One side of a robot's wrist holds a row of greased spur gears in an open aluminium casting, and this part closes it against dust and knocks. The casting's flat rim is 18 mm wide and follows a four-sided outline, which from the wrist's bend axis runs from 103 mm in front, where it is 216 mm wide, to 330 mm behind, where it is 168 mm wide, with corners of 100 and 78 mm radius; a gasket of 0.8 mm when squeezed lies on it. Above the rim, screw heads on the axis and 260 mm behind it reach 9 mm, and those 81 and 179 mm behind it reach 12 mm; grease must go in and out without removing the part, and the order is 20 a year.

The shape is a shallow lid with sloping sides, needed 20 times a year, so I sand cast it in A356. Its sides lean inward all the way up, which lets the pattern draw.

It is 19 mm high with a 6 mm roof. That leaves 13 mm inside, and with the gasket 1.8 mm over the tallest screw heads. The rim matches the casting's 18 mm, so the gasket is pressed over its full width.

Six M6 screws stand round the rim in Ø12 pockets, with 7 mm of metal under their heads. Two M10 × 1 plugs serve as grease inlet and outlet, 260 and 130 mm behind the axis. A 6 mm roof is short for their threads, so bosses inside thicken it to 9 mm and spot faces give the sealing rings a flat seat. The rear boss still clears the screw head below it by 1.8 mm.

The part in CadQuery (millimetres):

```python
"""Small cover. The wrist's bend axis is Z, its front looks to +X, and the casting's side of the rim lies at z = 155."""

import cadquery as cq


def both_sides(half):
    return [*half, *((p[0], -p[1], *p[2:]) for p in reversed(half))]


CLEAR = {3: 3.4, 4: 4.5, 5: 5.5, 6: 6.6, 8: 9, 10: 11, 12: 13.5, 16: 17.5, 20: 22}
MODULE = 2
FORK_OUT = 155
COVER_TOP = 174
COVER_WALL = 6
RIM = 18
SIDE_TEETH = 32
SMALL_IDLER_TEETH = 49
TWIST_CROSS = -MODULE * (SIDE_TEETH + 2 * SMALL_IDLER_TEETH)
SMALL_COVER = both_sides([(103, 108, 100), (-330, 84, 78)])
SMALL_COVER_SCREWS = both_sides([(66, 67), (-110, 86), (-304, 55)])
PLUG_BOSS = 165
SMALL_PLUGS = [(TWIST_CROSS, 0), (-130, -52)]
COVER_SEAT, PLUG_SEAT = FORK_OUT + 7, COVER_TOP - 1.6


def inset(corners, by):
    """The same outline, drawn in all round."""
    out = []
    for a, b, c in zip(corners[-1:] + corners[:-1], corners, corners[1:] + corners[:1]):
        n, m = (cq.Vector(p[1] - q[1], q[0] - p[0], 0).normalized() for p, q in ((a, b), (b, c)))
        shift = (n + m) * (by / (1 + n.dot(m)))
        out.append((b[0] + shift.x, b[1] + shift.y, max(b[2] - by, 3)))
    return out


def outline(corners):
    points = [c[:2] for c in corners]
    sketch = cq.Sketch().polygon(points + points[:1])
    for x, y, radius in corners:
        sketch = sketch.vertices(cq.selectors.NearestToPointSelector((x, y, 0))).fillet(radius).reset()
    return sketch


def lofted(sections):
    sketches = [outline(corners).moved(cq.Location((0, 0, level))) for level, corners in sections]
    return cq.Workplane("XY").placeSketch(*sketches).loft(ruled=True)


def cover_casting(corners, plugs):
    casting = lofted([
        (FORK_OUT, corners),
        (FORK_OUT + 9, inset(corners, 1)),
        (COVER_TOP - 2, inset(corners, 14)),
        (COVER_TOP, inset(corners, 22)),
    ])
    casting = casting.cut(lofted([
        (FORK_OUT, inset(corners, RIM)),
        (COVER_TOP - COVER_WALL, inset(corners, RIM + 3)),
    ]))
    for x, y in plugs:
        boss = cq.Solid.makeCone(24 / 2, 30 / 2, COVER_TOP - COVER_WALL - PLUG_BOSS, cq.Vector(x, y, PLUG_BOSS))
        casting = casting.union(cq.Workplane(obj=boss))
    return casting


result = (
    cover_casting(SMALL_COVER, SMALL_PLUGS)
    .copyWorkplane(cq.Workplane("XY", origin=(0, 0, COVER_TOP)))
    .pushPoints(SMALL_COVER_SCREWS)
    .cboreHole(CLEAR[6], 12, COVER_TOP - COVER_SEAT)
    .pushPoints(SMALL_PLUGS)
    .cboreHole(10, 24, COVER_TOP - PLUG_SEAT)
)
```
